Behind each side girder of a cutting table lies a drive motor, 80 mm square, where legs and brooms can reach it from below and behind. Design its guard. Measured from the motor's axis, the girder's end plate is 53 in front and has two M5 threads 69 below. The motor reaches 225 inboard from its mounting plate; the threads are 30 and 90 inboard of the same plate. A roller's flange turns above, its lowest point 46 above the motor's axis and 55 behind it. The other side of the machine is the mirror image, and one piece should serve both. Indoor use, knocks only; 240 a year.

One piece has to fit left and right, so I keep its section constant and mirror the holes: four of 5.5, at 47 and 107 to each side of the middle, of which two are used on each side.

It is 1.5 mm DC01 sheet, laser-cut, folded twice and powder-coated. A flange lies against the end plate, a floor runs back under the motor with 7 mm of air, and a wall rises 14 mm behind it. The wall ends 41 above the motor's axis. That just covers the 80 mm body and stays 5 below the turning flange.

The length of 266 covers the motor's 225 with room for the encoder's end, and it stops 4 short of the mounting plate. The ends are open, so the motor's heat can leave. The blank's edges are brushed round, as hands meet them in service.

The model, in CadQuery:

```python
"""X motor guard.

x = 0 is the flange's face on the end plate, y = 0 the middle of the length, z = 0 the height of the screws.
Z is up and -x runs back; the motor's axis lies at x = -53, z = 69.
"""

import cadquery as cq

SIDES = (-1, 1)
CLEAR = {3: 3.4, 4: 4.5, 5: 5.5, 6: 6.6, 8: 9, 10: 11}
BASE_W = 1860
GIRDER = 120
GIRDER_Y = (BASE_W - GIRDER) / 2
PANEL_T = 1.5
PANEL_R = 2
GUARD_Y = (660, 926)

half = (GUARD_Y[1] - GUARD_Y[0]) / 2

# The folded sheet: flange, shelf and upright
guard = (
    cq.Workplane("XZ")
    .polyline([
        (0, -12), (0, 22), (-107, 22), (-107, 110),
        (-107 - PANEL_T, 110), (-107 - PANEL_T, 22 - PANEL_T),
        (-PANEL_T, 22 - PANEL_T), (-PANEL_T, -12),
    ])
    .close()
    .extrude(half, both=True)
)

# PANEL_R is inside the bends
for x, z, radius in [
    (0, 22, PANEL_R + PANEL_T),
    (-PANEL_T, 22 - PANEL_T, PANEL_R),
    (-107, 22, PANEL_R),
    (-107 - PANEL_T, 22 - PANEL_T, PANEL_R + PANEL_T),
]:
    guard = guard.edges("|Y").edges(cq.selectors.NearestToPointSelector((x, 0, z))).fillet(radius)

# Screw holes in the flange
screws = [(s * (GIRDER_Y + y - GUARD_Y[0] - half), 0) for y in (-30, 30) for s in SIDES]
guard = guard.cut(
    cq.Workplane("YZ").pushPoints(screws).circle(CLEAR[5] / 2).extrude(-PANEL_T)
)

result = guard
```
